Inside a refrigerated laboratory shaker, a mains power supply 28 mm wide and 120 mm long stands on edge below a cold assembly that overhangs its inner side by up to 10 mm and may drip; a roof must keep that water off the supply and its terminals. The terminals project 8 mm from both ends, with their tops 11 mm below the supply's flat top face, and the mains wires leave from the rear ones. Measured from the supply, the case wall is 2 mm beyond the outer side, a screw tower 16 mm ahead of the front end and rising wires 35 mm behind the rear end, where a turning weight also sweeps to within 1.5 mm of the inner side's plane, 11 mm below the top; the roof bears only its own weight and drips, and 1,500 are needed a year.

A roof that carries nothing but drips can be film: 0.5 mm flame-rated polycarbonate, which does not conduct if a wire touches it. It is die cut flat, backed with adhesive for the supply's top face, and bent once while hot. The film runs 10 mm past the front end and 26 mm past the rear, so it covers the terminals by 2 and 18 mm; the longer end also shelters the mains wires where they leave. Along the inner side, where the drips fall, a 7 mm lip slopes down and outward at 45°, to let water drop off its edge instead of creeping back under the film. The lip also stiffens the free ends, and its edge, 5 mm below the supply's top, stops 11 − 5 = 6 mm above the turning weight. The outer edge stays flat and projects 0.5 mm, which leaves 1.5 mm to the case wall.

A lip bent straight down would not keep the supply dry: a hanging drop is about 4 mm wide, so it would bridge the 0.5 mm gap, wet the supply's side and could creep up behind the lip. The 45° bend puts the edge 7 × sin 45° ≈ 5 mm clear of the supply, so a drop hanging from it stays 5 − 4 / 2 = 3 mm away. The shaken platform comes within 10 mm of the supply, and the lip, with its thickness, reaches out 5.3 mm, which leaves 4.7 mm between them. Behind the supply, drops land on the turning weight, so a trial with water must show that none is flung onto the terminals.

The model, in OpenSCAD:

```openscad
// Drip shield. z = 0 is the supply's top face, and the lip is on the inner side, at -x.
// y = 0 is the middle of the film's length, 8 mm behind the middle of the supply.

$fn = 96;

SHIELD = [29, 156, 0.5];
SHIELD_LIP = 7;
LIP_BEND = 45;  // keeps a drop on the lip's edge clear of the supply

width = SHIELD[0];
length = SHIELD[1];
thick = SHIELD[2];

// points of an arc about c, from angle a to angle b
function arc(c, r, a, b, n = $fn / 4) =
    [for (i = [0 : n]) c + r * [cos(a + (b - a) * i / n), sin(a + (b - a) * i / n)]];

module profile() {
    bend = [-width / 2 + thick, -thick];
    lip = (SHIELD_LIP - thick) * [-cos(LIP_BEND), -sin(LIP_BEND)];  // its straight part
    polygon(concat(
        [[width / 2, 0], [width / 2, thick]],
        arc(bend, 2 * thick, 90, 90 + LIP_BEND),
        [for (r = [2 * thick, thick]) bend + r * [-sin(LIP_BEND), cos(LIP_BEND)] + lip],
        arc(bend, thick, 90 + LIP_BEND, 90)
    ));
}

rotate([90, 0, 0])
    linear_extrude(height = length, center = true)
        profile();
```
